In a spring-closed brake this plate is pushed against the friction disc, and pulled back 0.2 mm by a magnet when power comes on; wear may double that travel.

The magnet's poles are rings of 42 to 60 mm and 84 to 108 mm diameter. It must pull 530 N across 0.4 mm. Six springs of 92 N, 7 mm across, push from the magnet's side on a 96 mm circle at 30° and every 60°. Three fixed sleeves, 8 mm across, stand on the same circle at 0°, 120° and 240°; they guide the plate and take its torque, up to 7 N m. A 4 mm sleeving with the coil's leads passes at 102°. The disc's lining runs from 60 to 86 mm. The housing round it is 112 mm wide. Make 10,000 a year.

The plate closes the magnetic circuit, so it is mild steel and spans both poles: 108 mm outside, 42 mm inside. Pulling 530 N takes about 1.15 mWb. At the edge of the inner pole a 4.8 mm plate offers 2π × 30 × 4.8 = 905 mm², which gives 1.3 T, below saturation.

It is blanked in one hit. Both faces are then ground, since flatness and thickness set a gap of only 0.2 mm.

The sleeves run in three slots, 8.3 mm wide and open to the rim. The plate slides freely there, and the slots end at 43.85 mm radius, outside the lining. Each sleeve takes 7 / 0.048 / 3 = 49 N.

A fourth slot, 6 mm wide, clears the sleeving by 1 mm on each side. The springs bear on solid plate between the slots.

The model, in build123d:

```python
"""Armature."""

from build123d import *

BRAKE_D = 108
YOKE_ID = 42
BRAKE_PCD = 96
ARMATURE_T = 4.8
SLEEVE_D = 8
SLEEVE_PLAY = 0.3
EXIT_ANGLE = 102
EXIT_W = 5

with BuildPart() as armature:
    with BuildSketch():
        Circle(BRAKE_D / 2)
        Circle(YOKE_ID / 2, mode=Mode.SUBTRACT)
        with PolarLocations(BRAKE_PCD / 2 + SLEEVE_D / 2, 3):
            SlotCenterToCenter(SLEEVE_D, SLEEVE_D + SLEEVE_PLAY, mode=Mode.SUBTRACT)
        with PolarLocations(BRAKE_PCD / 2 + SLEEVE_D / 2, 1, EXIT_ANGLE):
            SlotCenterToCenter(SLEEVE_D, EXIT_W + 1, mode=Mode.SUBTRACT)
    extrude(amount=ARMATURE_T)

result = armature.part
```
